Background: in a joint motor the rotor drives three planets through one slim shaft. Positions count from the shaft's end on the output side.

- Planets: 36 teeth, module 0.4, 20°, shift -0.3, at 9.6 mm centre distance, from 8 to 14 mm.
- Front bearing: 5 mm bore, up to 3.8 mm, pressed on the shaft.
- Rear bearing: 5 mm bore, from 15 to 19 mm, sliding on, with a 0.2 mm shim before it.
- Aluminium rotor hub: from 19 mm, pressed on from the far end. A magnet closes it at 24.8 mm.
- 2.11 N·m at stall, shared by three meshes; up to 4,160 rpm.
- The gear must run true to both bearings.
- 1,500 a year.

The centre distance leaves 2 × 9.6 / 0.4 - 36 = 12 teeth. So few would be undercut, so they get a shift of +0.3, which also matches the planets.

The roots measure only 4.04 mm, and there is no room for a key. I hob the teeth from end to end and grind them down to 5 mm at both ends. What is left of them serves as bearing journal and, in the hub, as spline. With 0.29 mm of tooth depth over some 4.9 mm of length, the spline presses on the aluminium with 2,110 / 2.35 / 12 / (0.29 × 4.9) = 53 MPa at stall. The full teeth, 5.84 mm across, form the shoulders for both bearings.

The steel is 16MnCr5, case-hardened for the flanks; twist at the root gives 16 × 2,110 / (π × 4.04³) = 163 MPa. The teeth are hobbed and, after hardening, both journals are ground between the same 60° centres, which are lapped clean first. The front one is 5.006 mm for its press, the rear one 4.994 mm. Hardening can bow so slim a shaft, and grinding the journals doesn't straighten the gear between them, so the run-out of the teeth is checked with the shaft turning on its ground journals. Up to 0.02 mm passes: the gear is then 0.01 mm off centre, which takes 2 × 0.01 × tan 20° = 0.007 mm of backlash, and its teeth are thinned by 0.008 mm. The shaft is 24.5 mm long and stops 0.3 mm short of the magnet.

The part in FreeCAD (millimetres):

```python
"""Sun shaft."""

import math
import FreeCAD as App
import Part
from FreeCAD import Vector

LENGTH = 30.5
SUN_GRIP = 0.006
SUN_SLIP = 0.006
BOND = 0.04
EDGE, LEAD_IN = 0.2, 0.3  # chamfers
MAIN_W = 4  # 6706-2RS
FRONT_BEARINGS = 2  # main bearings side by side at the output end
JOURNAL_D, SUN_BEARING_W = 5, 4  # MR105ZZ
SHIM_T = 0.2
MODULE, PRESSURE_ANGLE, SHIFT = 0.4, 20, 0.3
SUN_TEETH = 12
THINNING = 0.008
FACE_W = 6
FRONT_GAP = 0.2
SUN_TIP_D, SUN_ROOT_D = MODULE * (SUN_TEETH + 2 * SHIFT + 2), MODULE * (SUN_TEETH + 2 * SHIFT - 2.5)
CENTRE_D, CENTRE_DEPTH = 1.5, 1.3  # 60 degree centres in the sun's ends
PIN_PROUD = 1.2
WASHER_T = 0.5
PLANET_W = 6.9
PLANET_PLAY = 0.1
CARRIER_GAP = PLANET_W + PLANET_PLAY + 2 * WASHER_T
PILOT_L = 1  # the first main bearing stands this far out of its housing
FRONT_SEAT_L = FRONT_BEARINGS * MAIN_W - PILOT_L
TEETH_FROM = FRONT_SEAT_L + FRONT_GAP
FLANGE_T = 1.8
SIGHT_L = 1.8
DISC_T = 2.5
DISC_AIR = 0.3
Z_BODY = FLANGE_T + PILOT_L
Z_MESH = Z_BODY + TEETH_FROM + FACE_W / 2
Z_CARRIER = Z_MESH + CARRIER_GAP / 2
Z_TOP = LENGTH - PIN_PROUD
Z_SUN = SIGHT_L + EDGE
SUN_L = Z_TOP - DISC_T - DISC_AIR - Z_SUN
SUN_TEETH_FROM, SUN_TEETH_TO = SIGHT_L + SUN_BEARING_W - Z_SUN, Z_CARRIER - SHIM_T - Z_SUN
SUN_OUTSIDE = [  # two MR105 journals
    (JOURNAL_D / 2 - LEAD_IN, 0), ((JOURNAL_D + SUN_GRIP) / 2, LEAD_IN), ((JOURNAL_D + SUN_GRIP) / 2, SUN_TEETH_FROM), (SUN_TIP_D / 2, SUN_TEETH_FROM),
    (SUN_TIP_D / 2, SUN_TEETH_TO), ((JOURNAL_D - SUN_SLIP) / 2, SUN_TEETH_TO), ((JOURNAL_D - SUN_SLIP) / 2, SUN_L - LEAD_IN), (JOURNAL_D / 2 - LEAD_IN, SUN_L)]
AXIS = Vector(0, 0, 1)


def polar(r, angle):
    return Vector(r * math.cos(math.radians(angle)), r * math.sin(math.radians(angle)), 0)


def half_section(outside, inside):
    points = [Vector(r, 0, z) for r, z in outside + inside[::-1]]
    return Part.Face(Part.makePolygon(points + points[:1]))


def flank(teeth, shift, root_d, tip_d, thinning):
    """Radius and angle, from root to tip, of the involute flank of a tooth that points along +x."""
    alpha, pitch_r = math.radians(PRESSURE_ANGLE), MODULE * teeth / 2
    base_r = pitch_r * math.cos(alpha)
    at_base = (MODULE * (math.pi / 2 + 2 * shift * math.tan(alpha)) - thinning) / (2 * pitch_r) + math.tan(alpha) - alpha
    first, last = (math.sqrt(max((d / 2 / base_r) ** 2 - 1, 0)) for d in (root_d, tip_d))
    rolls = [first + (last - first) * k / 4 for k in range(5)]
    return [(base_r * math.hypot(1, roll), math.degrees(at_base - roll + math.atan(roll))) for roll in rolls]


def all_round(tooth, count):
    """The outline that one tooth's line gives when it is repeated about the axis."""
    edges = [edge.rotated(Vector(0, 0, 0), AXIS, k * 360 / count) for k in range(count) for edge in tooth]
    return Part.Face(Part.Wire(Part.sortEdges(edges)[0]))


def gear_outline(teeth, shift, root_d, tip_d, thinning):
    points, pitch = flank(teeth, shift, root_d, tip_d, thinning), 360 / teeth
    (foot_r, foot), (tip_r, tip) = points[0], points[-1]
    tooth = []
    for side in (-1, 1):
        curve = Part.BSplineCurve()
        curve.interpolate([polar(r, side * angle) for r, angle in points])
        tooth.append(curve.toShape())
        if foot_r > root_d / 2 + 0.01:
            tooth.append(Part.LineSegment(polar(root_d / 2, side * foot), polar(foot_r, side * foot)).toShape())
    tooth.append(Part.Arc(*(polar(tip_r, side * tip) for side in (-1, 0, 1))).toShape())
    tooth.append(Part.Arc(*(polar(root_d / 2, angle) for angle in (foot, pitch / 2, pitch - foot))).toShape())
    return all_round(tooth, teeth)


centres = [(CENTRE_D / 2, 0), (0, CENTRE_DEPTH), (0, SUN_L - CENTRE_DEPTH), (CENTRE_D / 2, SUN_L)]
section = half_section(SUN_OUTSIDE, centres)
section.rotate(Vector(0, 0, 0), AXIS, 180 / SUN_TEETH)  # puts the seam in a tooth gap
blank = section.revolve(Vector(0, 0, 0), AXIS, 360)
gear = gear_outline(SUN_TEETH, SHIFT, SUN_ROOT_D, SUN_TIP_D + BOND, THINNING).extrude(Vector(0, 0, SUN_L))

result = blank.common(gear)
Part.show(result)
```
